- Needed: 20,000 a year, plus spares that an owner can fit with a screwdriver.
- Job: the soft face that shuts off the water in a screw-down hose valve.
- It lies in a round brass cup, 12 mm bore and 2 mm deep. Heights run from the cup's floor.
- An M3 screw on the centre line holds it. The screw's 6.9 mm head bears at 2.7.
- The seat is a brass ring on the same axis, 8.5 mm bore with a 0.5 mm rounded lip, and 10.2 mm outside. Shut, its crest stands at 2.6.
- The washer turns with the cup while it is pressed on the seat.
- Load: 68 N from the water and about 200 N to seal; up to 900 N from a hard hand.
- Fresh water at up to 8.6 bar and 70 °C.

The washer is a plain flat ring, so it can be cut from sheet with a simple die. EPDM stands hot water, and a hard grade, 85 Shore A, resists being cut by the seat.

It is 3 mm thick. The seat then sinks in 0.4 mm, or 13%, and the screw head clamps it by 0.3 mm. It stands 1 mm proud of the cup, so rubber reaches the seat well before the cup's rim comes level with it.

The outside is 12 mm, the full bore of the cup. With no gap round it, the rubber cannot spread when someone forces the valve shut. The hole is 3.2 mm, which just clears the M3 screw. Both faces are alike, so a worn washer can be turned over.

The part in CadQuery (millimetres):

```python
"""Seat washer."""

import cadquery as cq

SEAL_D = 12
SEAL_T = 3
SEAL_HOLE = 3.2
outside = SEAL_D
hole = SEAL_HOLE
thickness = SEAL_T

result = (
    cq.Workplane("XY")
    .circle(outside / 2)
    .circle(hole / 2)
    .extrude(thickness)
)
```
